Behind a servo motor's stator, this housing carries the rear bearing and encloses resolver and wiring; from its front face, which meets a 146 mm square frame with a 132.9 × 7 mm O-ring spigot, the end turns reach back 33.5 mm between 37.5 and 59 mm radius. A steel bearing ring (54.1 mm across, 23 mm long, then a 58 × 2.8 mm collar) starts at 29 mm, a 78 mm resolver carrier seats at 55 mm, the shaft ends at 96 mm, and four M6 × 90 bolts at 81 mm radius reach 64.5 mm forward of the face. A 3 mm dowel stands 4 mm out of the frame, 66 mm from the axis toward the connectors and 53.5 mm below it. One side takes two connectors with 38.1 mm square flanges and 28 mm backs, the top takes a nameplate on two 2.5 mm rivets 77 mm apart lengthwise, the rear takes a cover, and the length may be 125 mm at most; the bearing brings 192 N, the outside sees IP65 spray, and 2,000 a year are wanted.

Two rooms back to back suit a casting with a core from each end, so I choose gravity die cast A356 with 2° of draft.

A 10 mm wall at 39 mm stands 5.5 mm clear of the copper. Its hub, 68 mm across, reaches forward inside the end turns and leaves 7 mm round the 54 mm bore. Register and ring bore are cut in one chucking, so they run true. Two 12 mm holes let the leads through.

The wiring room is 118 mm square with 36 mm corners. At 106 mm long, the housing ends 10 mm behind the shaft. The rounded corners leave space for wells down to the bolt heads at 25.5 mm, with 3.8 mm of land between well and room for the cover's seal.

The connectors sit at 77 mm, 23 mm either side of the middle, so their flanges clear each other by 7.9 mm. Two ribs carry lead clips, and a bare tapped pad takes the earth.

The part in FreeCAD (millimetres):

```python
"""Rear housing."""

import math

import FreeCAD as App
import Part
from FreeCAD import Vector

SIDE = 146
HALF = SIDE / 2
CORNER = 10.5
BELL_LENGTH = 68
FRAME_LENGTH = 55
HOUSING_LENGTH = 106
FRAME_AT = BELL_LENGTH
HOUSING_AT = FRAME_AT + FRAME_LENGTH
DRAFT = 2  # gravity die casting
SLOPE = math.tan(math.radians(DRAFT))
STOCK = 2  # on the machined faces of the castings
LEAD_IN = 0.5
REGISTER_D = 133
REGISTER_DEPTH = 7.5
REGISTER_MOUTH = (0.6, 1.6)  # 20 degree lead-in for the O-ring
CAVITY_D = 129
TIE_RADIUS = 81
TIE_HOLE = 6.6
TIE_SEAT_D = 11
TIE_SEAT = 25.5  # behind the housing's front face
REAR_DOWEL_XY = (-66, -53.5)
DOWEL_SOCKET_D, DOWEL_SOCKET_DEPTH = 3.3, 5.5
REAR_SEAT_D, REAR_SEAT_LENGTH, REAR_SEAT_AT = 54, 23, 152
WALL_AT, WALL = 39, 10
HUB_D, COLLAR_SEAT_D, COLLAR_SEAT_DEPTH = 68, 58.5, 3
HUB_AT = REAR_SEAT_AT - HOUSING_AT
RECESS_AT = HUB_AT + REAR_SEAT_LENGTH + COLLAR_SEAT_DEPTH
BOSS_D, RECESS_D, RECESS_DEPTH = 85, 78.4, 2
ROOM, ROOM_ROUND = 118, 36  # the wiring room; the gasket seals along its edge, inside all screws and wells
WELL_D = 12  # cored down to the tie bolts' heads
GROMMET_RADIUS, POWER_ANGLE, SIGNAL_ANGLE = 53, 230, 130
GROMMET_D = 12
RIB_X, RIB_Y, RIB_D, RIB_TOP = -15, 54, 9, 85  # two ribs carry the clips for the leads
EARTH_RADIUS, EARTH_ANGLE, EARTH_PAD_D, EARTH_PAD = 52.5, 315, 12, 4
PLATE_AT = 57
RIVET_PITCH = 77
RIVET_D = 2.5
RIVET_HOLE_DEPTH = 5.5
RETAINER_SCREW_RADIUS = 33.5
RETAINER_SCREW_ANGLE = 90
SOCKET_AT, SOCKET_Y = 77, 23
SOCKET_HOLE_PITCH = 29.4
SOCKET_OPENING = 28.5
OPENING_DEPTH = 20
COVER_SCREW_EDGE = 66.5
COVER_SCREW_SPREAD = 46
DRILL_POINT = math.tan(math.radians(20)) / 2  # of a 140 degree drill, by its diameter
M3_HOUSING = (3, 0.5, 2.5, 7.5, 8.5)
M4_RETAINER = (4, 0.7, 3.3, 10.5, 12)
M4_EARTH = (4, 0.7, 3.3, 9, 10.5)
M5_COVER = (5, 0.8, 4.2, 10.5, 13)


def polar(radius, angle):
    return radius * math.cos(math.radians(angle)), radius * math.sin(math.radians(angle))


def around(radius, count, start):
    return [polar(radius, start + k * 360 / count) for k in range(count)]


def cover_places(edge):
    """Two places on top, two below, one midway on each side."""
    rows = [(x, way * edge) for way in (1, -1) for x in (-COVER_SCREW_SPREAD, COVER_SCREW_SPREAD)]
    return [*rows, (edge, 0), (-edge, 0)]


TIE_PLACES = around(TIE_RADIUS, 4, 45)
COVER_SCREW_PLACES = cover_places(COVER_SCREW_EDGE)
RETAINER_SCREW_PLACES = around(RETAINER_SCREW_RADIUS, 3, RETAINER_SCREW_ANGLE)
GROMMET_PLACES = [polar(GROMMET_RADIUS, angle) for angle in (POWER_ANGLE, SIGNAL_ANGLE)]
RIB_PLACES = [(RIB_X, -RIB_Y), (RIB_X, RIB_Y)]
EARTH_XY = polar(EARTH_RADIUS, EARTH_ANGLE)
SOCKET_HOLES = [(u * SOCKET_HOLE_PITCH / 2, v * SOCKET_HOLE_PITCH / 2) for u, v in ((1, 1), (-1, 1), (-1, -1), (1, -1))]
RIVET_OFFSETS = (-RIVET_PITCH / 2, RIVET_PITCH / 2)


def half_section(*points):
    """The (radius, z) outline of a round feature."""
    corners = [Vector(r, 0, z) for r, z in points]
    return Part.Face(Part.makePolygon(corners + corners[:1]))


def rounded_section(points, corners, radius):
    """The same, with the listed corners rounded."""
    places = [Vector(r, 0, z) for r, z in points]
    bends = []
    for k, place in enumerate(places):
        if k not in corners:
            bends.append((place,))
            continue
        back = (places[k - 1] - place).normalize()
        on = (places[(k + 1) % len(places)] - place).normalize()
        half = back.getAngle(on) / 2
        run = radius / math.tan(half)
        middle = place + (back + on).normalize() * (radius / math.sin(half) - radius)
        bends.append((place + back * run, middle, place + on * run))
    edges = []
    for k, bend in enumerate(bends):
        edges.append(Part.makeLine(bends[k - 1][-1], bend[0]))
        if len(bend) == 3:
            edges.append(Part.Arc(*bend).toShape())
    return Part.Face(Part.Wire(edges))


def turned(section):
    return section.revolve(Vector(0, 0, 0), Vector(0, 0, 1), 360)


def octagon(side, corner, z=0):
    h, c = side / 2, side / 2 - corner
    points = [(h, -c), (h, c), (c, h), (-c, h), (-h, c), (-h, -c), (-c, -h), (c, -h), (h, -c)]
    return Part.Face(Part.makePolygon([Vector(x, y, z) for x, y in points]))


def rounded_outline(centres, radius, z):
    """The outline at z around the arcs' centres, listed counter-clockwise from the +x side."""
    turn = 360 / len(centres)
    arcs = []
    for k, (x, y) in enumerate(centres):
        arcs.append([Vector(x, y, z) + Vector(*polar(radius, (k + part) * turn), 0) for part in (0, 0.5, 1)])
    edges = []
    for k, arc in enumerate(arcs):
        edges.append(Part.Arc(*arc).toShape())
        edges.append(Part.makeLine(arc[2], arcs[(k + 1) % len(arcs)][0]))
    return Part.Wire(edges)


def tapped(hole):
    """What a drill and a tap take out, down from z = 0."""
    thread, _, drill, thread_depth, drill_depth = hole
    return turned(half_section((0, 0), (thread / 2, 0), (thread / 2, -thread_depth), (drill / 2, -thread_depth),
                               (drill / 2, -drill_depth), (0, -drill_depth - drill * DRILL_POINT)))


def register_bore(face, way):
    """The seat for one of the frame's registers, from the face at z inward."""
    r, (flare, run) = REGISTER_D / 2, REGISTER_MOUTH
    floor = face + way * REGISTER_DEPTH
    return half_section((0, face), (r + flare, face), (r, face + way * run), (r, floor), (0, floor))


def circles(shape, radius, z):
    return [e for e in shape.Edges if isinstance(e.Curve, Part.Circle)
            and abs(e.Curve.Radius - radius) < 1e-3 and abs(e.Curve.Center.z - z) < 1e-3]


def meeting_edges(shape, first, second):
    """The edges of the shape that lie on the surfaces of both others."""
    found = []
    for e in shape.Edges:
        middle = Part.Vertex(e.valueAt((e.FirstParameter + e.LastParameter) / 2))
        if all(middle.distToShape(shell)[0] < 1e-3 for shell in (first, second)):
            found.append(e)
    return found


def rear_housing_casting():
    back, floor = HOUSING_LENGTH + STOCK, WALL_AT + WALL
    hub_end, boss_top, well_floor = HUB_AT - STOCK, RECESS_AT + RECESS_DEPTH, TIE_SEAT + 1
    c = ROOM / 2 - ROOM_ROUND
    centres = [(c, c), (-c, c), (-c, -c), (c, -c)]
    wiring_core = Part.makeLoft([rounded_outline(centres, ROOM_ROUND, back),
                                 rounded_outline(centres, ROOM_ROUND - (back - floor) * SLOPE, floor)], True, True)
    wiring_core = wiring_core.makeFillet(3, [e for e in wiring_core.Edges if abs(e.CenterOfMass.z - floor) < 1e-3])
    well = turned(rounded_section([(0, well_floor), (WELL_D / 2, well_floor),
                                   (WELL_D / 2 + (back - well_floor) * SLOPE, back), (0, back)], [1], 1))
    wells = [well.translated(Vector(x, y, 0)) for x, y in TIE_PLACES]

    casting = octagon(SIDE, CORNER, -STOCK).extrude(Vector(0, 0, back + STOCK))
    casting = casting.cut([wiring_core, *wells])

    # Boss for the retainer, and the earth pad
    foot = BOSS_D / 2 + (boss_top - floor) * SLOPE
    boss = Part.makeCone(foot, BOSS_D / 2, boss_top - floor, Vector(0, 0, floor))
    casting = casting.fuse(boss).removeSplitter()
    casting = casting.makeFillet(2, circles(casting, foot, floor))
    pad_height = EARTH_PAD + 1
    pad_top = EARTH_PAD_D / 2 - pad_height * math.tan(math.radians(2 * DRAFT))
    pad = Part.makeCone(EARTH_PAD_D / 2, pad_top, pad_height, Vector(*EARTH_XY, floor))
    casting = casting.fuse(pad).removeSplitter()
    casting = casting.makeFillet(1.5, circles(casting, EARTH_PAD_D / 2, floor))

    # Ribs for the clips
    rib_foot = floor - 1
    ribs = []
    for x, y in RIB_PLACES:
        ends = sorted([y, y + math.copysign(RIB_D, y)], reverse=True)
        centres = [(x, end) for end in ends]
        ribs.append(Part.makeLoft([rounded_outline(centres, RIB_D / 2, RIB_TOP),
                                   rounded_outline(centres, RIB_D / 2 + (RIB_TOP - rib_foot) * SLOPE, rib_foot)], True, True))
    ribbed = casting.multiFuse(ribs).removeSplitter()
    joints = [e for rib in ribs for e in meeting_edges(ribbed, casting.Shells[0], rib.Shells[0])]
    casting = ribbed.makeFillet(1.5, joints)

    # Room for the rear end turns, with the bearing hub on its floor
    room, hub, seat = CAVITY_D / 2, HUB_D / 2, REAR_SEAT_D / 2 - STOCK
    core = [(0, -STOCK), (room, -STOCK), (room - (WALL_AT + STOCK) * SLOPE, WALL_AT), (hub + (WALL_AT - hub_end) * SLOPE, WALL_AT), (hub, hub_end),
            (seat, hub_end), (seat - (boss_top - hub_end) * SLOPE, boss_top), (0, boss_top)]
    return casting.cut(turned(rounded_section(core, [2, 3], 3)))


seat, collar, hub, shoulder = REAR_SEAT_D / 2, COLLAR_SEAT_D / 2, HUB_D / 2 + STOCK, HUB_AT + REAR_SEAT_LENGTH
housing = rear_housing_casting()
housing = housing.common(Part.makeBox(SIDE + 20, SIDE + 20, HOUSING_LENGTH, Vector(-HALF - 10, -HALF - 10, 0)))

# Register, the bore for the seat ring and the recess for the retainer
housing = housing.cut(turned(register_bore(0, 1)))
ahead, behind = HUB_AT - 2 * STOCK, RECESS_AT + 2 * RECESS_DEPTH
housing = housing.cut(turned(half_section(
    (0, ahead), (hub, ahead), (hub, HUB_AT), (seat + LEAD_IN, HUB_AT), (seat, HUB_AT + LEAD_IN), (seat, shoulder), (collar, shoulder),
    (collar, RECESS_AT), (RECESS_D / 2, RECESS_AT), (RECESS_D / 2, behind), (0, behind))))
holes = [tapped(M4_RETAINER).translated(Vector(x, y, RECESS_AT)) for x, y in RETAINER_SCREW_PLACES]

for x, y in TIE_PLACES:
    holes.append(Part.makeCylinder(TIE_HOLE / 2, TIE_SEAT + 2, Vector(x, y, -1)))
    holes.append(Part.makeCylinder(TIE_SEAT_D / 2, STOCK, Vector(x, y, TIE_SEAT)))
holes.append(Part.makeCylinder(DOWEL_SOCKET_D / 2, DOWEL_SOCKET_DEPTH, Vector(*REAR_DOWEL_XY, 0)))

# Ways for the leads through the bearing wall, and the bare earth point
for x, y in GROMMET_PLACES:
    holes.append(Part.makeCylinder(GROMMET_D / 2, WALL + 4, Vector(x, y, WALL_AT - 3)))
earth_point = Vector(*EARTH_XY, WALL_AT + WALL + EARTH_PAD)
housing = housing.cut(Part.makeCylinder(EARTH_PAD_D / 2 + 1, STOCK, earth_point))
holes.append(tapped(M4_EARTH).translated(earth_point))

holes += [tapped(M3_HOUSING).translated(Vector(x, y, RIB_TOP)) for x, y in RIB_PLACES]
holes += [tapped(M5_COVER).translated(Vector(x, y, HOUSING_LENGTH)) for x, y in COVER_SCREW_PLACES]
socket_screw = tapped(M3_HOUSING).rotated(Vector(0, 0, 0), Vector(0, 1, 0), -90)
for y in (-SOCKET_Y, SOCKET_Y):
    middle = Vector(-HALF, y, SOCKET_AT)
    opening = Part.makeCylinder(SOCKET_OPENING / 2, OPENING_DEPTH, middle, Vector(1, 0, 0))
    # The seam must stay clear of the edge where the room's wall runs into its round corner
    housing = housing.cut(opening.rotated(middle, Vector(1, 0, 0), 45))
    holes += [socket_screw.translated(middle + Vector(0, v, u)) for u, v in SOCKET_HOLES]
for offset in RIVET_OFFSETS:
    holes.append(Part.makeCylinder(RIVET_D / 2, RIVET_HOLE_DEPTH, Vector(0, HALF, PLATE_AT + offset), Vector(0, -1, 0)))
housing = housing.cut(holes)

result = housing.removeSplitter()
Part.show(result)
```
